This line takes reagent from a dosing pump to a tip over the user's vessel. Distances are from the pump's vertical axis, depths from the spout's horizontal one.
- Inner end: a 4.1 mm seat with its floor at 9.8 mm. A 4×1.5 O-ring seals round the line from 11 mm outward, and needs a full 4 mm diameter there. The end is pushed through that ring.
- An arm carries the line in a channel 4.4 mm wide. It turns down on a 10 mm radius, to an outlet at 158 mm.
- The tip's socket grips the last 8 mm, down to a depth of 20 mm.
- Flow 1.3 mL/s; 0.5 bar, or 2.4 bar if the tip clogs.
- It should hold little, because its air must be driven out before the first dose.
- Water, ethanol, salt solutions, dilute acids, bases; 10 to 40 °C.
- Make 3,000 a year.

With the arm carrying the weight, the line itself can be soft and thin. I cut it from extruded FEP tube, which resists the reagents, and form the bend hot so that it lies in the arm without springing back.

The outside is 4 mm for the O-ring, and the bore 2.5 mm. Over a length of 164 mm that holds 4.9 mm² × 164 mm = 0.8 mL, so little has to be filled. The bore is still wide enough: water at 1.3 mL/s loses only about 0.002 bar. The 0.75 mm wall sees 0.24 × 1.25 / 0.75 = 0.4 MPa with the tip clogged.

The inner end is turned to a 20° taper over 1.2 mm. It starts at 3.1 mm, well under the O-ring's 4 mm bore, so no sharp edge cuts the ring. The taper ends at 11 mm from the axis, just beyond the ring, which therefore seals on the full diameter.

The part in FreeCAD (millimetres):

```python
"""Discharge tube. Its tapered nose leads the O-ring on, and lies beyond it in the block."""

from math import radians, tan
import FreeCAD as App
import Part
from FreeCAD import Vector

BLOCK_D = 40
ARM_PORT = (16, 1, 9, 7.3)
TUBE_D = 4
TUBE_WALL = 0.75
TUBE_NOSE = 1.2
NOSE_ANGLE = 20
GLAND_X = BLOCK_D / 2 - ARM_PORT[2]
REACH = 158
ELBOW_R = 10
TIP_TOP = -12
TIP_SOCKET = 8

X = Vector(1, 0, 0)
DOWN = Vector(0, 0, -1)


def bent_rod(radius, start):
    """A round rod from x = start along x, round the elbow and down to the tip."""
    bend_x = REACH - ELBOW_R
    along = Part.makeCylinder(radius, bend_x - start, Vector(start, 0, 0), X)
    disc = Part.Face(Part.Wire(Part.Circle(Vector(bend_x, 0, 0), X, radius).toShape()))
    elbow = disc.revolve(Vector(bend_x, 0, -ELBOW_R), Vector(0, 1, 0), 90)
    drop = Part.makeCylinder(radius, -ELBOW_R - (TIP_TOP - TIP_SOCKET), Vector(REACH, 0, -ELBOW_R), DOWN)
    return along.multiFuse([elbow, drop])


nose = Part.makeCone(
    TUBE_D / 2 - TUBE_NOSE * tan(radians(NOSE_ANGLE)),
    TUBE_D / 2,
    TUBE_NOSE,
    Vector(GLAND_X - TUBE_NOSE, 0, 0),
    X,
)
outside = bent_rod(TUBE_D / 2, GLAND_X).fuse(nose)
bore = bent_rod(TUBE_D / 2 - TUBE_WALL, GLAND_X - TUBE_NOSE)

result = outside.cut(bore)
Part.show(result)
```
